A robot gripper lifts bare hen's eggs, one to a cup, with the tips up. The cup is the only thing that touches the egg.

- Egg: 44 mm wide, 56 mm long, about 60 g. The tip is 32 mm above the widest ring. Heights in one tray differ by up to 8 mm.
- Cups stand at 48 mm pitch and must not touch each other.
- Stem: a 7 mm shank, 2.2 mm long, under a flat lid; then a 7.8 mm barb that tapers to its end, 3.7 mm below the lid. Air passes through a 1.3 mm hole in the middle.
- Vacuum: up to 30 kPa, and perhaps only 6 kPa when other cups are open.
- The shell must not meet the steel.
- An operator changes cups by hand.
- Food contact, daily wiping. 1,800 a year.

Food contact and a soft lip lead to silicone, pressed in a mould with two side jaws. The bellows are an undercut inside, but rubber this thin can be peeled off the core.

The lip is 36 mm across, 34.4 inside, so it seals on the egg's shoulder. That gives 929 mm²: 5.6 N at 6 kPa, nine times the egg's weight, and 28 N at 30 kPa. Where the lip touches, the tip stands 12 mm up inside the cup. The cup is 29 mm high with its inner seat 5.4 mm down, which leaves about 11 mm before the tip meets the seat. Three folds use that travel for the 8 mm of height difference. Their wall measures 1.6 mm along the radius, but it slopes, so the rubber is only 0.65 to 1.16 mm thick. The widest fold stays under 38 mm, so neighbours are 10 mm apart.

The neck's 6.4 mm bore stretches over the 7 mm shank and snaps behind the barb, with no tool. Below the stem a 1.4 mm rubber floor, open only for the air, keeps the shell off the steel.

The part in build123d (millimetres):

```python
"""Suction cup."""

from build123d import *

STEM_SHANK = (7, 2.2)
CUP_NECK, CUP_LIP, CUP_HEIGHT = 12, 36, 29
CUP_BORE, CUP_SQUEEZE, CUP_SEAT = 6.4, 0.3, 5.4  # the neck is stretched on the stem and pressed against the lid


def outline(points):
    """A closed sketch through (x, y) or, with a rounded corner, (x, y, radius)."""
    turn = sum(a[0] * b[1] - a[1] * b[0] for a, b in zip(points, [*points[1:], points[0]]))
    with BuildSketch() as sketch:
        Polygon(*[p[:2] for p in (points if turn > 0 else points[::-1])], align=None)
        for x, y, radius in (p for p in points if len(p) == 3):
            fillet(sketch.vertices().sort_by_distance((x, y))[0], radius)
    return sketch.sketch


def turned(points):
    """A body of revolution about z, from its section (radius, z)."""
    with BuildPart() as body:
        revolve(Plane.XZ * outline(points), Axis.Z)
    return body.part


STEM_TIP = -3.7
CUP_FOLDS = [(12, -10.5), (8.5, -13.5), (15, -16.8), (11.5, -19.6), (18, -22.5), (15.8, -24.8)]  # crests and waists in turn
CUP_WALL, FOLD_RADII = 1.6, (1.2, 0.4)  # the wall is measured along the radius
CUP_OUTSIDE = [(CUP_NECK / 2 - 0.5, 0), (CUP_NECK / 2, 1 - CUP_SEAT), *[(r + CUP_WALL / 2, z, FOLD_RADII[k % 2]) for k, (r, z) in enumerate(CUP_FOLDS)], (CUP_LIP / 2, -CUP_HEIGHT)]
CUP_SOCKET = [(CUP_BORE / 2, 0), *[(r, z - CUP_SQUEEZE) for r, z in ((CUP_BORE / 2, -STEM_SHANK[1]), (4, -STEM_SHANK[1]), (3.8, STEM_TIP), (1.5, STEM_TIP))]]
CUP_INSIDE = [(1.7, -CUP_SEAT), (CUP_NECK / 2 - 0.4, -CUP_SEAT), *[(r - CUP_WALL / 2, z, FOLD_RADII[1 - k % 2]) for k, (r, z) in enumerate(CUP_FOLDS)], (CUP_LIP / 2 - 0.8, -CUP_HEIGHT)]

with BuildPart() as cup:
    add(turned([*CUP_OUTSIDE, *reversed(CUP_SOCKET + CUP_INSIDE)]))

result = cup.part
```
